A vacuum valve needs a pipe connection on each of its cast end covers. Design that connection as a piece of its own.

- Pipe side: ISO 2861 KF50, which means 75 mm outside, a recess 52.2 mm across and 2.5 mm deep, a 3 mm rim, and a 15° taper behind it for the clamp.
- Valve side: a socket in the cover, 50.8 mm across and 3 mm deep, whose flat floor surrounds a 38.1 mm port. Floor to flange face is 19.35 mm.
- It is joined to the cover for good, vacuum-tight. Any gap left must open to the air side, never to the vacuum.
- It must not narrow the 38.1 mm passage.
- Clamp force and one atmosphere from outside; damp, mildly acid exhaust inside; bake-out at 150 °C.
- Quantity: 2,000 a year.

Everything here is round and the flange face must be free of pores, so I turn the stub from hollow 316L bar.

To keep the gap on the air side, the weld has to be inside, at the socket's floor. That fixes the neck. It is 50.7 mm outside, 0.1 mm loose in the socket, and bored to 47.5 mm, so a TIG torch can reach the joint 19 mm down. The wall is 1.6 mm, where one atmosphere causes a hoop stress of only 0.1 × 25.4 / 1.6 = 1.6 MPa.

At the inner end a thin lip, 0.5 mm thick, reaches in to 45.5 mm diameter. The torch melts it into the bead.

The flange follows the standard. A 0.8 mm fillet joins taper and neck, and another the bore and the lip. The rim's edges and the mouths of recess and bore are broken by 0.3 mm, so that they neither cut gloves nor shed burrs.

The part in FreeCAD (millimetres):

```python
"""Flange stub."""

import math

import FreeCAD as App
import Part
from FreeCAD import Vector

FACE_TO_FACE = 126.2
EDGE = 0.3
BODY_L = 57.5
SOCKET_FLOOR = 15
KF_D, KF_RIM, KF_TAPER, KF_RECESS_D, KF_RECESS_DEPTH = 75, 3, 15, 52.2, 2.5
SOCKET_D, NECK_BORE, NECK_FILLET = 50.8, 47.5, 0.8
BEAD_BORE, BEAD_T = 45.5, 0.5  # a lip inside the weld end, which the torch fuses into the bead
NECK_D = SOCKET_D - 0.1
STUB_L = (FACE_TO_FACE - BODY_L) / 2 - SOCKET_FLOOR
KF_FLOOR = STUB_L - KF_RECESS_DEPTH
KF_ROOT = STUB_L - KF_RIM - (KF_D - NECK_D) / 2 * math.tan(math.radians(KF_TAPER))

# diameter, z, fillet radius, chamfer length
section = [
    (BEAD_BORE, 0, 0, 0),
    (NECK_D, 0, 0, 0),
    (NECK_D, KF_ROOT, NECK_FILLET, 0),
    (KF_D, STUB_L - KF_RIM, 0, EDGE),
    (KF_D, STUB_L, 0, EDGE),
    (KF_RECESS_D, STUB_L, 0, EDGE),
    (KF_RECESS_D, KF_FLOOR, 0, 0),
    (NECK_BORE, KF_FLOOR, 0, EDGE),
    (NECK_BORE, BEAD_T, NECK_FILLET, 0),
    (BEAD_BORE, BEAD_T, 0, 0),
]
points = [Vector(d / 2, 0, z) for d, z, _, _ in section]

edges = []
last = points[0]
for i in range(1, len(points)):
    _, _, radius, chamfer = section[i]
    corner = points[i]
    back = (points[i - 1] - corner).normalize()
    ahead = (points[(i + 1) % len(points)] - corner).normalize()
    half = back.getAngle(ahead) / 2
    setback = radius / math.tan(half) if radius else chamfer
    start, end = corner + back * setback, corner + ahead * setback
    edges.append(Part.makeLine(last, start))
    if radius:
        middle = corner + (back + ahead).normalize() * (radius / math.sin(half) - radius)
        edges.append(Part.Arc(start, middle, end).toShape())
    elif chamfer:
        edges.append(Part.makeLine(start, end))
    last = end
edges.append(Part.makeLine(last, points[0]))

profile = Part.Face(Part.Wire(edges))
stub = profile.revolve(Vector(0, 0, 0), Vector(0, 0, 1), 360)

result = stub
Part.show(result)
```
